Design the side wall that holds nine steel arc plates apart in a circuit breaker's arc chamber. Two walls and the plates drop into the case as a unit. y is from the middle of the stack, z from the mounting panel.
- Plates at z 27.25 and every 3.5 mm above
- Each plate has two tabs per side, 2.6 x 1.5 mm in section. On one side they lie at y −3 and 8.8 on the first plate, then 3 and −8.8, in turn; the other side is reversed
- Plate shoulders and staked tab heads grip the wall 1.5 mm apart; heads are 3.8 mm wide
- The wall stands on a ledge at z 22.5, under a stop at z 60.3
- The chamber is 27.4 mm long at the ledge
- Must insulate the plates and survive a 35 kA arc
- Sheet dies need holes and webs of 3 mm or more
- 600,000 a year

If the cheek conducted, it would short the plates and the arc would no longer be split. A thermoplastic would melt beside the arc. Vulcanised fibre insulates, does not melt and can be staked against, so I cut the cheek from 1.5 mm sheet on a steel-rule die.

The tabs are only 1.5 mm thick, and slots to match would be too narrow for the die. Round holes of 3.1 mm just take the tab's 3.0 mm diagonal. The staked heads still overlap each hole by 0.35 mm at either end.

There are 18 holes. Their staggered rows leave 3.7 mm between neighbours, and the outline leaves 3.2 mm round the outermost ones.

The cheek is 27.1 mm long, which gives about 0.2 mm at each end on the ledge. At 37.5 mm high it stops 0.3 mm under the cover's stop, so the stack is held without being squeezed. Corners are rounded to 1 mm.

The part in FreeCAD (millimetres):

```python
"""Chute cheek."""

import FreeCAD as App
import Part
from FreeCAD import Vector

CHANNEL_Y = 55.3
CHUTE_Y, CHUTE_Z, CHEEK_T = (27, CHANNEL_Y), (22.5, 60), 1.5
SPLITTERS = 9
SPLITTER_PITCH = 3.5
SPLITTER_Z = 27.25
TAB_YS = (-3, 8.8)

width = CHUTE_Y[1] - CHUTE_Y[0] - 1.2
height = CHUTE_Z[1] - CHUTE_Z[0]

cheek = Part.makeBox(CHEEK_T, width, height, Vector(-CHEEK_T / 2, -width / 2, CHUTE_Z[0]))
corners = [e for e in cheek.Edges if e.BoundBox.XLength > CHEEK_T / 2]
cheek = cheek.makeFillet(1, corners)

holes = [
    Part.makeCylinder(
        1.55,
        2 * CHEEK_T,
        Vector(-CHEEK_T, (-1) ** i * y, SPLITTER_Z + i * SPLITTER_PITCH),
        Vector(1, 0, 0),
    )
    for i in range(SPLITTERS)
    for y in TAB_YS
]
cheek = cheek.cut(holes)

result = cheek
Part.show(result)
```
